Between a heater's steel front wall and its clear face film lies this layer, which bonds the two and gives the panel its yellow ground. Positions are across from the box's centre line and up from the bench. The wall's face is flat from 11 mm up; below that it bends back to the floor with a 2 mm outer radius. The film is 131.4 x 63 mm with 2.5 mm corners, centred at (0, 41.5), and has an opening of 26.6 x 31.6 mm with 3.5 mm corners at (46, 32.5) for a socket. Behind the layer are a 30 x 16 mm display at (-25.5, 45.5) in a wall opening of 31 x 17, 3 mm lamps at (-46.5, 49.5) and (-46.5, 41.5) in 4 mm holes, and 9 mm key caps, flush with the wall, at (-0.5, 53), (-0.5, 38), (14.5, 45.5) and (-25.5, 28) in 10.4 mm holes. The keys move 0.25 mm, pressed through the film. Yearly need: 3000.

Yellow polyester film, 0.15 mm thick with adhesive on both sides, bonds and colours in one layer. It takes the face film's width, corners, top edge and socket opening, but not its lower edge. Down at the film's 10 mm, the lowest 1 mm would hang over the wall's bend, up to 0.27 mm clear of the steel, where it can't stick and invites peeling. So the layer ends at 11.5 mm, 0.5 mm above the bend: it is 61.5 mm high, centred at (0, 42.25). The film's designer is asked to shorten the film to the same height and centre before it is cut, with its socket opening left where it is, so that the two edges lie flush; at 63 mm its lowest 1.5 mm would have no adhesive behind it.

Every other opening is a window or a place where the film must give. The display's is 30 x 16 mm, 0.5 mm a side smaller than the hole in the wall, so the cut steel stays hidden. The lamps get 3.6 mm, again inside the wall's 4 mm. At the keys the layer is open to the full 10.4 mm: the face film is then free for 0.7 mm round each cap, and no adhesive touches the cap. To press a key the film must dip 0.4 mm, this layer's 0.15 and the key's 0.25; how long it stands that is to be tested.

A steel-rule die cuts it. The narrowest web, between lamps and display, is 4.2 mm, wide enough to peel and lay without tearing.

The model, in FreeCAD:

```python
"""Overlay spacer. The yellow adhesive layer behind the film; its openings are the windows, and let the film give at the keys."""

import FreeCAD as App
import Part
from FreeCAD import Vector

WIDTH = 135
COVER_T = 1.2
COVER_R = 2.5
EDGE_BREAK = 0.2
COVER_PLAY = 0.4
CHASSIS_W = WIDTH - 2 * (COVER_T + COVER_PLAY)
DISPLAY, DISPLAY_W, DISPLAY_H = (-25.5, 45.5), 30, 16
LAMPS, LAMP_D = [(-46.5, 49.5), (-46.5, 41.5)], 3
KEYS = {"up": (-0.5, 53), "down": (-0.5, 38), "power": (14.5, 45.5), "select": (-25.5, 28)}
KEY_D = 9
KEY_PLAY = 0.7
# The layer ends at 11.5, just above the wall's bend; the film, still 63 high, is to be shortened to match
FILM, OVERLAY_W, OVERLAY_H, OVERLAY_Z = 0.15, CHASSIS_W - 2 * EDGE_BREAK, 61.5, 42.25
OUTLET = (46, 32.5)
D_W = 26
D_H = 31
D_R = 3.5
D_SEAT = (D_W + 0.6, D_H + 0.6)


def plate(center, width, height):
    """A film-thick rectangle, centred on a point."""
    x, y = center
    return Part.makeBox(width, height, FILM, Vector(x - width / 2, y - height / 2, 0))


def rounded_plate(center, width, height, radius):
    """A plate with rounded corners."""
    box = plate(center, width, height)
    corners = [e for e in box.Edges if e.BoundBox.ZLength > FILM / 2]
    return box.makeFillet(radius, corners)


def make_overlay():
    """The clear face film, unbroken over display, lamps and keys."""
    overlay = rounded_plate((0, OVERLAY_Z), OVERLAY_W, OVERLAY_H, COVER_R)
    # the keys are flat, as the shop can't emboss film
    return overlay.cut(rounded_plate(OUTLET, *D_SEAT, D_R))


film = make_overlay()
openings = [plate(DISPLAY, DISPLAY_W, DISPLAY_H)]
for x, y in LAMPS:
    openings.append(Part.makeCylinder(LAMP_D / 2 + 0.3, FILM, Vector(x, y, 0)))
for x, y in KEYS.values():
    openings.append(Part.makeCylinder(KEY_D / 2 + KEY_PLAY, FILM, Vector(x, y, 0)))

result = film.cut(openings)
Part.show(result)
```
